A hollow shaft ends flush with a gripper jaw's outer face. This part covers that end and anchors a screw that comes through the shaft from the far side. Depths run inward from the jaw's face.
- Shaft: 5.2 mm bore, open right through, 20.7 mm long.
- Screw: 2.5 mm, thread-forming, on the shaft's axis. Its tip reaches to 2.5 mm from the face. It needs at least 6 mm of thread.
- The jaw has a 2.2 mm hole, 2 mm deep, 6.8 mm from the axis. The part must not turn while the screw is driven.
- The jaw's end is round, 17.5 mm across, and is to be covered whole. The next jaw's cover is centred 19.5 mm away.
- It may stand 3 mm proud.
- Grease and damp, 5 to 60 °C.
- 6,000 a year.

The screw has to form its thread in this part, which suits moulded acetal: tough enough for the thread and proof against grease.

A disc 18 mm across and 1.8 mm thick covers the jaw's end and leaves 1.5 mm to its neighbour. Its rim is rounded at 0.5 mm.

From its back a 5.1 mm stem goes 9 mm into the shaft. The screw bites into it over 9 - 2.5 = 6.5 mm. The stem's hole is 2 mm across, so a 2.5 mm thread cuts 0.25 mm a side. It is 7.8 mm deep, which leaves 1.3 mm beyond the tip. Half a degree of draft frees both stem and hole.

A 2 mm peg, 1.5 mm long, enters the hole in the jaw and takes the driving torque. It doesn't hold the cap in: press the cap against the jaw until the screw's head is seated, or the push of the screwdriver lifts the peg out of its hole. The face has a slot of 5 x 1.1 mm, 1.1 mm deep; 1.9 mm of solid acetal lies between it and the screw's hole.

CAD program (CadQuery, mm):

```python
"""Slotted cap. The cap screw bites into its stem, and the peg takes the screw's torque."""

import math

import cadquery as cq

EDGE, FINE_EDGE = 0.3, 0.2  # lead-ins and broken edges
DRAFT = 0.5  # degrees, on the stem and its hole
CAP_D, CAP_T, CAP_R = 18, 1.8, 0.5
CAP_SLOT = (5, 1.1, 1.1)  # length, width, depth
PEG_AT = 6.8
PEG_D = 2
PEG_L = 1.5
STEM_D = 5.1
STEM_L = 9
STEM_HOLE = 2
STEM_HOLE_DEPTH = 7.8


def cap_blank(stem_l):
    """A disc on the jaw's face, z = 0; below it a stem that enters the shaft, and a peg that enters the jaw."""
    disc = cq.Workplane("XY").circle(CAP_D / 2).extrude(CAP_T).edges(">Z").fillet(CAP_R)

    slope = math.tan(math.radians(DRAFT))
    tip_r = STEM_D / 2 - stem_l * slope
    leg = FINE_EDGE / math.sqrt(2)
    stem = (
        cq.Workplane("XZ")
        .polyline(
            [
                (0, 0),
                (STEM_D / 2, 0),
                # the lead-in, with its upper rim broken
                (tip_r + (EDGE + FINE_EDGE) * slope, -stem_l + EDGE + FINE_EDGE),
                (tip_r + EDGE * slope - leg, -stem_l + EDGE - leg),
                (tip_r - EDGE, -stem_l),
                (0, -stem_l),
            ]
        )
        .close()
        .revolve(360, (0, 0, 0), (0, 1, 0))
    )

    peg = cq.Workplane("XY").center(PEG_AT, 0).circle(PEG_D / 2).extrude(-PEG_L)
    return disc.union(stem).union(peg)


slot_l, slot_w, slot_depth = CAP_SLOT
blank = cap_blank(STEM_L)
stem_hole = (
    cq.Workplane("XY")
    .workplane(offset=-STEM_L)
    .circle(STEM_HOLE / 2)
    .extrude(STEM_HOLE_DEPTH, taper=DRAFT)
)
slot = (
    cq.Workplane("XY")
    .workplane(offset=CAP_T)
    .rect(slot_w, slot_l)
    .extrude(-slot_depth)
    .edges("|Z")
    .fillet(FINE_EDGE)
)

result = blank.cut(stem_hole).cut(slot)
```
